- Covers a servo's gears, holds its upper bearing and pin tips, and mounts it in the frame.
- Datum: joint face z = 0, case centre x = y = 0; mm.
- Below: a deck 0.7 high, 21.8 × 10.8, led round the screws at 1.4 radius, corners R1.2.
- Frame: opening 23.5 × 12.5, its face at z 0.9; M2 screws on 28 × 7.2.
- Bearing 5 × 8 × 2 at x 5.85, from z 6.15; inner ring 5.84 across; 5 mm shaft passes through. Radial load up to 305 N.
- Pins, 1.2 across, at x −0.25 and −5.9, tips at z 7.5; their spacing scatters by a few hundredths.
- Gears reach z 5.95 and need a little end play.
- M1.4 screws at (±10.4, ±4.9) reach z 2.1 from below.
- The horn turns above z 9.
- Vibration, dry weather. Quantity: 10,000 a year.

Milling from 6061-T6 lets the bearing seat and the round pin seat be finished together, which keeps the shafts parallel. The gear room fits the deck with 0.02 mm a side and leaves 0.58 mm side walls. Its ceiling at 6.0 mm gives the gears 0.05 mm of end play.

The bearing seat is 8.01 mm across. Above it a 6.6 mm relief clears the inner ring, so only the outer ring can touch the shoulder. The first pin has a 1.21 mm round seat. The second has a slot 0.1 mm longer along the row, so scatter in the spacing cannot stop the case going on.

A raised pad covers the pin tips, where the 6.6 mm high shoulder would be too low. Lugs 1.2 mm thick start at z 0.9 and carry the four 2.4 mm holes, the usual clearance for M2. Holes of 2 mm would leave the screws practically no play, so a small error in the hole spacing would keep some of the four from going in. From the holes, 0.7 mm remains to the ends of the lugs. The screw threads are 3 mm deep, and the screws use 2.1 mm of them.

The model, in CadQuery:

```python
"""Top case."""

from math import radians, sqrt, tan
import cadquery as cq

LENGTH, WIDTH, HEIGHT, CORNER_R = 23, 12, 27.5, 1
COVER_H, MIDDLE_H, DECK_H = 4.6, 14.1, 0.7
Z_JOINT = COVER_H + MIDDLE_H
Z_DECK = Z_JOINT + DECK_H
TOP_H = HEIGHT - Z_JOINT
EDGE, LEAD_IN = 0.1, 0.2  # broken edges at the seams; chamfers of seats and pilots
PILOT_PLAY = 0.02  # a side, between the case pieces
SCREW_X = 10.4
SCREW_Y = 4.9
SCREW_D = 1.4
SCREW_PITCH = 0.3
SCREWS = [(sx * SCREW_X, sy * SCREW_Y) for sx in (-1, 1) for sy in (-1, 1)]
OUTPUT_X = 5.85
CENTRE_X = OUTPUT_X - 6.1
END_X = CENTRE_X - 5.65
END_PLAY, PASSING = 0.05, 0.15  # under the top case; between gears that pass over each other
LOW_WHEEL_T, HAT_WHEEL_T, HIGH_WHEEL_T, OUTPUT_WHEEL_T = 0.6, 0.8, 1.2, 1.9
SHIM_T = 0.1
PIN_D = 1.2
Z_LOW_WHEEL = Z_DECK + SHIM_T
Z_HAT_WHEEL = Z_LOW_WHEEL + LOW_WHEEL_T + END_PLAY + PASSING
Z_HIGH_PINION = Z_HAT_WHEEL + HAT_WHEEL_T + PASSING
Z_HIGH_WHEEL = Z_HIGH_PINION + OUTPUT_WHEEL_T + PASSING
Z_GEAR_TOPS, Z_PIN_TIPS = Z_HIGH_WHEEL + HIGH_WHEEL_T + PASSING, 26.2
UPPER_BEARING = (5, 8, 2)
SEAT_PLAY = 0.01
COLLAR_T = 0.2
Z_UPPER_BEARING = Z_GEAR_TOPS + COLLAR_T
DECK_INSET = 0.6
DECK_SCALLOP_R = 1.4
DECK_BLEND_R = 1.2
LUG_SPAN, LUG_AT, LUG_T, LUG_R = 31.8, 0.9, 1.2, 2
LUG_HOLES, LUG_HOLE_D, LUG_SLOT_W = (28, 7.2), 2.4, 2.5  # clearance for M2 mounting screws, frame opening 23.5 x 12.5
SHOULDER_H, PAD_H, PAD_W, BOSS_D = 6.6, 7.9, 9.9, 8.8
BRIGHT_EDGE, PAD_BEVEL = 0.4, 30  # chamfers cut after anodising; the steeper one clears the boss
SLOPE_X, SLOPE_ANGLE = -6.9, 14
CEILING = Z_GEAR_TOPS + END_PLAY - Z_JOINT
SEAT_TOP = Z_UPPER_BEARING + UPPER_BEARING[2] + END_PLAY - Z_JOINT
SEAT_RELIEF_D, SEAT_RELIEF_H, SHAFT_HOLE = 6.6, 0.2, 5.2  # clears the inner ring
PIN_SEAT_TOP, PIN_SEAT_D = Z_PIN_TIPS + END_PLAY - Z_JOINT, PIN_D + SEAT_PLAY
PIN_SLOT = 0.1  # the end pin's seat is this much longer along the row of axes, so that both pins always go in
UPPER_SEAT_D = UPPER_BEARING[1] + SEAT_PLAY
TAPPED_L, TAP_HOLE_L = 3, 4


def scalloped(inset, scallop_r, blend_r, height):
    """The case's outline, drawn in by inset and led round the four screws."""
    w, h = LENGTH / 2 - inset, WIDTH / 2 - inset
    x = SCREW_X - sqrt(scallop_r**2 - (h - SCREW_Y) ** 2)
    y = SCREW_Y - sqrt(scallop_r**2 - (w - SCREW_X) ** 2)
    mx, my = SCREW_X - scallop_r / sqrt(2), SCREW_Y - scallop_r / sqrt(2)
    return (
        cq.Workplane("XY")
        .moveTo(x, -h)
        .threePointArc((mx, -my), (w, -y))
        .lineTo(w, y)
        .threePointArc((mx, my), (x, h))
        .lineTo(-x, h)
        .threePointArc((-mx, my), (-w, y))
        .lineTo(-w, -y)
        .threePointArc((-mx, -my), (-x, -h))
        .close()
        .extrude(height)
        .edges("|Z")
        .fillet(blend_r)
    )


def deck(height, play=0):
    return scalloped(DECK_INSET - play, DECK_SCALLOP_R - play, DECK_BLEND_R + play, height)


def lugs():
    return (
        cq.Workplane("XY", origin=(0, 0, LUG_AT))
        .rect(LUG_SPAN, WIDTH)
        .extrude(LUG_T)
        .edges("|Z")
        .fillet(LUG_R)
        .faces(">Z")
        .workplane()
        .rarray(LUG_SPAN, 1, 2, 1)
        .slot2D(LUG_SPAN - LUG_HOLES[0] + LUG_SLOT_W, LUG_SLOT_W)
        .cutThruAll()
        .rarray(*LUG_HOLES, 2, 2)
        .circle(LUG_HOLE_D / 2)
        .cutThruAll()
    )


def pad_outline(z):
    return cq.Workplane("XY", origin=((END_X + OUTPUT_X) / 2, 0, z)).slot2D(OUTPUT_X - END_X + PAD_W, PAD_W)


case = (
    cq.Workplane("XY")
    .rect(LENGTH, WIDTH)
    .extrude(SHOULDER_H)
    .edges("|Z")
    .fillet(CORNER_R)
    .faces("<Z")
    .edges()
    .chamfer(EDGE)
    .faces(">Z")
    .edges()
    .chamfer(BRIGHT_EDGE)
)

# raised pad over the pin tips, sloping off at the motor end
case = case.union(pad_outline(SHOULDER_H).extrude(PAD_H - BRIGHT_EDGE - SHOULDER_H))
case = case.union(pad_outline(PAD_H - BRIGHT_EDGE).extrude(BRIGHT_EDGE, taper=PAD_BEVEL))
run = LENGTH / 2 + SLOPE_X
case = case.cut(
    cq.Workplane("XZ")
    .polyline([(SLOPE_X, PAD_H), (SLOPE_X - run, PAD_H), (SLOPE_X - run, PAD_H - run * tan(radians(SLOPE_ANGLE)))])
    .close()
    .extrude(PAD_W / 2 + 0.1, both=True)
)

# bearing boss
case = case.union(
    cq.Workplane("XY", origin=(OUTPUT_X, 0, PAD_H))
    .circle(BOSS_D / 2)
    .extrude(TOP_H - PAD_H)
    .faces(">Z")
    .edges()
    .chamfer(BRIGHT_EDGE)
)

# mounting lugs
case = case.union(lugs())

# gear room, bearing seat, pin seats, tapped holes
case = case.cut(deck(CEILING, PILOT_PLAY))
case = case.newObject(case.faces("<Z").val().innerWires()[0].Edges()).chamfer(EDGE)
case = case.cut(
    cq.Workplane("XZ", origin=(OUTPUT_X, 0, 0))
    .polyline([
        (0, CEILING),
        (UPPER_SEAT_D / 2 + LEAD_IN, CEILING),
        (UPPER_SEAT_D / 2, CEILING + LEAD_IN),
        (UPPER_SEAT_D / 2, SEAT_TOP),
        (SEAT_RELIEF_D / 2, SEAT_TOP),
        (SEAT_RELIEF_D / 2, SEAT_TOP + SEAT_RELIEF_H),
        (SHAFT_HOLE / 2, SEAT_TOP + SEAT_RELIEF_H),
        (SHAFT_HOLE / 2, TOP_H),
        (0, TOP_H),
    ])
    .close()
    .revolve(360, (0, 0), (0, 1))
)
case = case.cut(
    cq.Workplane("XY", origin=(CENTRE_X, 0, CEILING)).circle(PIN_SEAT_D / 2).extrude(PIN_SEAT_TOP - CEILING)
)
case = case.cut(
    cq.Workplane("XY", origin=(END_X, 0, CEILING))
    .slot2D(PIN_SLOT + PIN_SEAT_D, PIN_SEAT_D)
    .extrude(PIN_SEAT_TOP - CEILING)
)
mouths = cq.selectors.BoxSelector(
    (END_X - PIN_SEAT_D, -PIN_SEAT_D, CEILING - 0.01),
    (CENTRE_X + PIN_SEAT_D, PIN_SEAT_D, CEILING + 0.01),
)
case = case.edges(mouths).chamfer(EDGE)
for d, depth in ((SCREW_D, TAPPED_L), (SCREW_D - SCREW_PITCH, TAP_HOLE_L)):
    case = case.cut(cq.Workplane("XY").pushPoints(SCREWS).circle(d / 2).extrude(depth))

result = case
```
